White back of a robot's nodding head, seen from all sides. From the head's centre: x right seen from the front, y back, z up.

- It meets the front shell at y −16.2, in a rounded oblong 65.6 × 49.5. The front shell's lip enters 1.4 deep, about 1 inside the outline.
- The head turns on an axis along x at y −5.5, z 0.8: 15° face down, 20° face up, with stops 0.5° further.
- A fixed Ø16 neck rises into it from below, upright through the centre. It must never touch. A shield on the neck covers the opening from inside with the face 15° down; under the chin, the front 2 mm or so of the opening is uncovered with the face level, and the front 9.5 mm or so with the face 20° up.
- An inner frame ends at y −9.5 on three columns, at (x, z) 3, 18.3 and ±17, −16.2. Screws of 2 mm come through them from the front, with tips at y 2.8.
- A bearing bush on the nod axis ends at x −26.7 and must not work loose.
- Rearmost point: no further than y 28.
- 20,000 a year.

The neck's opening shapes this shell. As the face tips up, the neck moves backward through the head, so the opening is a slot that runs from the seam to 2° past the highest pose. It is 17.2 mm wide at the neck, 0.6 mm clear each side, and widens toward the seam. Open at that end, it is formed by the core without a slide.

The shell is moulded in PC-ABS with a 1.8 mm wall, and tapers from the seam to y 24, so it draws straight off. A rebate at the seam takes the front shell's lip.

Three bosses meet the frame's columns. They are bored clear down to y −3.5, and the screws bite over the last 6.3 mm. Coring the bosses right up to the wall lessens sink marks on the white outside, but may not prevent them: the boss walls are about 1.5 mm thick where they join the shell, and the usual limit is 60% of its wall, 1.1 mm. Look for marks on the first mouldings, and have the cavity finely textured if they show. Thin ribs fill the wedges between bosses and wall. One more rib ends 0.25 mm from the bush and keeps it in its seat.

The model, in CadQuery:

```python
"""Rear head shell."""

import math
import cadquery as cq

DRAFT = 0.6  # hidden bosses and ribs
LEAN = math.tan(math.radians(DRAFT))
PILOT = 1.6
CLEAR = 2.3
BOSS = 4.2
RIB_T = 0.9
NECK_R = 8
NOD_Y, NOD_Z = -5.5, 86  # NOD_Z and HEAD_Z are heights above the desk; the axis is near the head's centre of mass, and so the chin clears the robot's body
NOD_UP = 20
SLOT_OVERRUN = 2
HEAD_Z, HEAD_A, HEAD_C, FULLNESS = 85.2, 32.8, 24.75, 2.5
SEAM_Y = -16.2
BACK_Y = 24
BACK_FULL_X = 2.3
BACK_FULL_Z = 2.8
HEAD_DRAFT = 1
HEAD_WALL, REBATE, REBATE_DEPTH, SLOT_PLAY = 1.8, 0.95, 1.6, 0.6
HEAD_SCREWS = ((3, 18.3), (-17, -16.2), (17, -16.2))
COLUMN_Y = -9.5
HEAD_PILOT_Y = -3.5  # the rear shell's bosses are bored clear as far as here
BUSH_X = (-25.7, -23.3)
BUSH_CAP = 1
RISE = NOD_Z - HEAD_Z


def polar(radius, angle):
    return radius * math.cos(math.radians(angle)), radius * math.sin(math.radians(angle))


def pins(places, d, root, tip, draft=DRAFT):
    """Bosses or holes of diameter d at the tip, which widen toward the root by the draft."""
    length = abs(tip - root)
    wide = d / 2 + length * math.tan(math.radians(draft))
    cones = [
        cq.Solid.makeCone(wide, d / 2, length, cq.Vector(x, root, z), cq.Vector(0, math.copysign(1, tip - root), 0))
        for x, z in places
    ]
    return cq.Workplane(obj=cq.Compound.makeCompound(cones))


def oblong(a, c, y):
    """The head's rounded oblong with bowed sides, 2a wide and 2c high, across the head at y."""
    turns = [polar(1, 360 * k / 32) for k in range(32)]
    reach = [(abs(u) ** FULLNESS + abs(v) ** FULLNESS) ** (-1 / FULLNESS) for u, v in turns]
    points = [cq.Vector(a * r * v, y, -c * r * u) for r, (u, v) in zip(reach, turns)]
    return cq.Wire.assembleEdges([cq.Edge.makeSpline(points, periodic=True, parameters=list(range(33)))])


def skull(inset):
    """The egg behind the seam, so far inside its outer face."""
    depth, lean, sections = BACK_Y - inset - SEAM_Y, math.tan(math.radians(HEAD_DRAFT)), []
    for step in range(17):
        u = math.sin(math.radians(88.5 * step / 16))
        a, c = (
            (half - inset - lean * u * depth) * (1 - u ** full) ** (1 / full)
            for half, full in ((HEAD_A, BACK_FULL_X), (HEAD_C, BACK_FULL_Z))
        )
        sections.append(oblong(a, c, SEAM_Y + u * depth))
    return cq.Workplane(obj=cq.Solid.makeLoft(sections))


def collar(a, c, y0, y1, taper):
    """An oblong 2a x 2c at y0 that narrows by taper on each side up to y1."""
    return cq.Workplane(obj=cq.Solid.makeLoft([oblong(a, c, y0), oblong(a - taper, c - taper, y1)], True))


def outward(x, z):
    """The direction in which the head's wall is nearest."""
    return math.degrees(math.atan2(2.2 * z, x))


def neck_slot():
    """What the neck sweeps in the rear shell, with its play; it is open toward the seam."""
    half = NECK_R + SLOT_PLAY
    down = cq.Plane(
        origin=(0, NOD_Y, RISE),
        xDir=(1, 0, 0),
        normal=(0, *polar(1, NOD_UP + SLOT_OVERRUN - 90)),
    )
    return (
        cq.Workplane(down)
        .workplane(offset=12)
        .moveTo(-half, NOD_Y)
        .threePointArc((0, NOD_Y - half), (half, NOD_Y))
        .lineTo(half + 1.8, 26)
        .lineTo(-half - 1.8, 26)
        .close()
        .extrude(22)
    )


def rib(x, z, angle, length, thickness, y, depth):
    """A rib that runs from (x, z) at the angle; it has its size at y and widens by the draft toward the back."""
    spread = 2 * depth * LEAN
    return (
        cq.Workplane("XZ", origin=(x, y + depth, z))
        .transformed(rotate=(0, 0, angle))
        .center(length / 2, 0)
        .rect(length + spread, thickness + spread)
        .extrude(depth, taper=DRAFT)
    )


def rear_room():
    """The inside of the rear shell, with its rebate, round its three screw bosses."""
    room = skull(HEAD_WALL).union(
        collar(HEAD_A - REBATE + 0.02, HEAD_C - REBATE + 0.02, SEAM_Y - 1, SEAM_Y + REBATE_DEPTH, 0.06)
    )

    # they are cored right up to the wall, and a thin rib fills the wedge where they run into it
    columns = pins(HEAD_SCREWS, BOSS - 0.2, BACK_Y, COLUMN_Y)
    for x, z in HEAD_SCREWS:
        columns = columns.union(rib(x, z, outward(x, z), 7, RIB_T, HEAD_PILOT_Y + 1, 12))
    columns = columns.cut(pins(HEAD_SCREWS, CLEAR - 0.15, COLUMN_Y, HEAD_PILOT_Y))

    # Pilot holes for the 2 mm screws, with a lead-in; they have their size 3 mm in.
    end = 16
    columns = columns.cut(
        pins(HEAD_SCREWS, PILOT - 2 * LEAN * (end - HEAD_PILOT_Y - 3), HEAD_PILOT_Y, end)
    ).cut(pins(HEAD_SCREWS, PILOT, HEAD_PILOT_Y, HEAD_PILOT_Y + 0.4, draft=35))

    # a rib behind the nod bush keeps it in its seat
    bush_rib = rib(BUSH_X[0] - BUSH_CAP - 0.25, RISE, 180, 10, 0.95, NOD_Y - 2, BACK_Y)
    return room.cut(columns).cut(bush_rib)


result = skull(0).cut(rear_room()).cut(neck_slot())
```
